The overload clutch of a chain hoist lies deep in the body, but a mechanic must set it from the front while the hoist hangs. This part carries the spring's force from the front to the clutch, through a hollow shaft.

Positions in mm from the hollow shaft's rear end, plus toward the front:
- The shaft's bore is 6.5 mm; it ends at 312.
- Behind it a pressure cup has an M6 thread from -8.6 to -2.6, with a thin lock nut 3 mm high behind. The motor shaft begins at -15.
- In front, spring and seats stand on the shaft's end. They reach to 362 when set and to 382 when the spring is free. An M6 self-locking nut, 7 mm high, presses on them.
- Under the closed cover there is room up to 403.
- The spring gives 1,220 N when set, and 61 N more for each millimetre.
- Everything turns together at 1,400 rpm.
- The part must be held from the front while the nut is turned.
- 3,000 a year.

The part is a long tie rod: pulled by 1,220 N, thin enough for a 6.5 mm bore, and set from one end.

Drawn C45 rod of 6 mm leaves 0.25 mm a side in the bore and takes M6 at both ends without turning. At the thread's root, 4.77 mm across, the stress is 1,220 / 17.9 = 68 MPa, which is low for this steel.

The length of 404 mm follows from the two ends. At the rear it reaches to -13, past the lock nut and 2 mm short of the motor shaft. In front it reaches to 391. With the spring free, the nut's far side stands at 389, so the whole nut is on the thread before it presses on anything.

The front thread is 40 mm long, for the spring's full travel and later adjustment. One turn is 1 mm, or 61 N: 5 % of the setting.

A self-locking nut would drag the rod round. A 3 mm hexagon socket, 4 mm deep, in the front end takes a key to hold it. It lies beyond the set nut, where the rod carries no pull.

The model, in build123d:

```python
"""Clutch rod. Its rear end lies on z = 0, which is -13 in the brief's positions; z points to the front."""

from build123d import *

CLUTCH_ROD = 6
CLUTCH_ROD_L = 404
CLUTCH_SOCKET = (3, 4)


def rod(d, z0, z1, at=((0, 0),), mode=Mode.ADD):
    with Locations(*[(x, y, (z0 + z1) / 2) for x, y in at]):
        Cylinder(d / 2, abs(z1 - z0), mode=mode)


def bore(d, z0, z1, at=((0, 0),)):
    rod(d, z0, z1, at, Mode.SUBTRACT)


def turn(*points, mode=Mode.ADD):
    """Revolves an outline of (diameter, z) about z; a third number rounds that corner."""
    with BuildSketch(Plane.XZ) as half:
        with BuildLine():
            Polyline(*[(d / 2, z) for d, z, *_ in points], close=True)
        make_face()
        for d, z, r in (point for point in points if len(point) == 3):
            fillet(half.vertices().sort_by_distance((d / 2, z, 0))[0], r)
    revolve(half.sketch, axis=Axis.Z, mode=mode)


def shaft(start, *steps, lead=0.5, root=0):
    """A stepped shaft from z = start through (diameter, z of its end). High steps have a chamfer and the root radius, low ones are a short cone."""
    def edge(d, other, z, way):
        if d - other > 2 * lead + 1.8:
            return [(d - 2 * lead, z), (d, z + way * lead)][::way]
        if root and other - d > 2 * (root + lead) + 1:
            return [(d, z, root)]
        return [(d, z + 2 * way * (0.1 < d - other < 1.8))]

    points, z = [(0, start)], start
    sizes = [0, *(d for d, _ in steps), 0]
    for before, (d, end), after in zip(sizes, steps, sizes[2:]):
        points += edge(d, before, z, 1) + edge(d, after, end, -1)
        z = end
    turn(*points, (0, z))


def hexagon(flats, z0, z1, mode=Mode.ADD):
    with BuildSketch(Plane.XY.offset(z0)) as sketch:
        RegularPolygon(flats / 2, 6, major_radius=False)
    extrude(sketch.sketch, z1 - z0, mode=mode)


flats, depth = CLUTCH_SOCKET
with BuildPart() as part:
    shaft(0, (CLUTCH_ROD, CLUTCH_ROD_L))
    hexagon(flats, CLUTCH_ROD_L - depth, CLUTCH_ROD_L, Mode.SUBTRACT)
    bore(flats, CLUTCH_ROD_L - depth - flats / 2, CLUTCH_ROD_L - depth)  # room for the broach's chips

result = part.part
```
